Plastic pellets sometimes bridge over the outlet of a small steel bin. The operator then pushes a 12 mm rod through a port in the bin's front wall. This part is the port's mouth, outside the wall.

Measured from the middle of the front wall, at floor level:

- Hole in the wall: 13 mm, 34 mm to the right and 28 mm up. The rod must go in straight.
- A cap closes the port. It is 62 mm wide and 40 mm high, stands on floor level, and is centred 16 mm to the right. Its two M6 screws are 4 mm left and 16 mm right of the middle, 20 mm up.
- A lug on the same wall begins 102 mm up.
- The bin's floor plate runs on 50 mm in front of the wall, under this part. Its top is at floor level.
- Load: a push by hand.
- No pellets or dust may escape with the cap on.

Ten a year are needed.

The rod needs a guide and the cap needs a flat face. A solid steel block gives both, and can be welded to the bin. It is sawn from S235 flat bar and milled. Its lower back edge is sharp, so the bin's own weld to the floor plate stops at the block's sides. The block is welded to the wall at its sides and top, and to the plate at its sides and under its front, which overhangs the plate by 4 mm. So no dust gets out behind or under it.

The 13 mm hole runs through 54 mm of metal. A 12 mm rod can tilt by only 1 in 54 there, about 1°, so it goes in straight.

The block is 80 mm wide and centred on the cap, which leaves 9 mm beside it on each side for the weld and for cleaning. The front face is 48 mm high, 8 mm more than the cap. Behind it the top rises in two steps, to 58 and 68 mm, well under the lug.

The cap's threads are blind and 14 mm deep, so they open no second way for dust. The nearer one leaves about 10 mm of metal beside the rod's hole.

The part in build123d (millimetres):

```python
"""Drain block. Its origin lies on the wall at floor level, 16 to the right of the wall's middle; x runs to the right, and the front looks to -y."""

from build123d import *

METRIC = {3: (0.5, 3.4, 5.5, 2.5, 6.5), 4: (0.7, 4.5, 7, 3, 8), 5: (0.8, 5.5, 8.5, 4, 9.5), 6: (1, 6.6, 10, 5, 11), 8: (1.25, 9, 13, 6, 14.5),
          10: (1.5, 11, 16, 8, 17.5), 12: (1.75, 13.5, 18, 10, 20), 16: (2, 17.5, 24, 14, 26), 24: (3, 26, 36, 19, 40)}
DRILL_POINT = 0.3  # height of a 118 degree point, in diameters
DRAIN_X, DRAIN_W, DRAIN_STEPS, DRAIN_Z = 16, 80, ((20, 68), (38, 58), (54, 48)), 20
DRAIN_SCREWS = (-20, 0)
POKE_HOLE = 13
POKE_AT = (34, 28)


def on_y(y, points, way=1):
    """Seats at (x, z) on a face that looks along y."""
    return [Location(Plane((x, y, z), z_dir=(0, way, 0))) for x, z in points]


def block(x0, x1, y0, y1, z0, z1, mode=Mode.ADD):
    with Locations((x0, y0, z0)):
        Box(x1 - x0, y1 - y0, z1 - z0, align=Align.MIN, mode=mode)


def bore(seats, diameter, depth):
    with Locations(*seats):
        Cylinder(diameter / 2, depth, align=(Align.CENTER, Align.CENTER, Align.MAX), mode=Mode.SUBTRACT)


def cone(seats, diameter, depth):
    with Locations(*seats):
        Cone(0, diameter / 2, depth, align=(Align.CENTER, Align.CENTER, Align.MAX), mode=Mode.SUBTRACT)


def drilled(seats, diameter, depth):
    """A blind hole that ends in the drill's point."""
    bore(seats, diameter, depth)
    cone([seat * Pos(Z=-depth) for seat in seats], diameter, DRILL_POINT * diameter)


def tapped(seats, size, depth):
    """A blind thread, drilled three pitches deeper."""
    pitch = METRIC[size][0]
    drilled(seats, round(size - pitch + 0.01, 1), depth + 3 * pitch)
    bore(seats, size, depth)


reach = DRAIN_STEPS[-1][0]
with BuildPart() as drain:
    for depth, height in DRAIN_STEPS:
        block(-DRAIN_W / 2, DRAIN_W / 2, -depth, 0, 0, height)
    bore(on_y(-reach, [(POKE_AT[0] - DRAIN_X, POKE_AT[1])], -1), POKE_HOLE, reach)
    tapped(on_y(-reach, [(x, DRAIN_Z) for x in DRAIN_SCREWS], -1), 6, 14)

result = drain.part
```
